Please design the cross-piece by which a screw pushes a track's idler forward. The idler hangs in a fork of two 8 mm steel plates, 40 mm apart, each with a 16 mm hole; the holes are in line. Midway between the plates, an M16 hexagon bolt points at the holes' common axis, square to it, and the flat of its head, 24 mm across, does the pushing. Setting the belt takes under 1 kN. If the fork's clamp slips while the robot reverses at full torque, the bolt has to hold 6.8 kN. Nothing may stand out beyond the plates' outer faces, as the fork slides between two others. Grit and water are everywhere. Two a robot, 200 a year.

The bolt's flat head meets this piece along a line, so its diameter matters more than its strength. At 39 mm diameter, 6.8 kN on a 24 mm line gives a contact pressure of about 730 MPa. A plain 16 mm pin would see 1,140. Even so the C45 may bed in slightly at that rare peak; in normal setting the pressure is below 300 MPa.

The thick middle is 40 mm long, so its shoulders also keep the plates apart. At each end a 15.8 mm spigot, 8 mm long, fills the plate's hole and ends flush with its outer face. Each takes half the load: 3.4 kN over 196 mm² is 17 MPa in shear.

Being round, it needs no set angle to meet the bolt. It is turned from bar in one piece and blackened.

The model, in CadQuery:

```python
"""Tension bridge."""

import cadquery as cq

PLATE_T = 8
ARM_GAP = 40
ARM_OUT = ARM_GAP / 2 + PLATE_T
PIN_D = 16
BRIDGE_D = 39

pins = cq.Workplane("XY").cylinder(2 * ARM_OUT, PIN_D / 2 - 0.1).edges("%CIRCLE").chamfer(0.5)

# The jack bolt pushes the idler's fork by it
bridge = (
    cq.Workplane("XY")
    .cylinder(ARM_GAP, BRIDGE_D / 2)
    .edges("%CIRCLE")
    .chamfer(0.5)
    .union(pins)
)

result = bridge
```
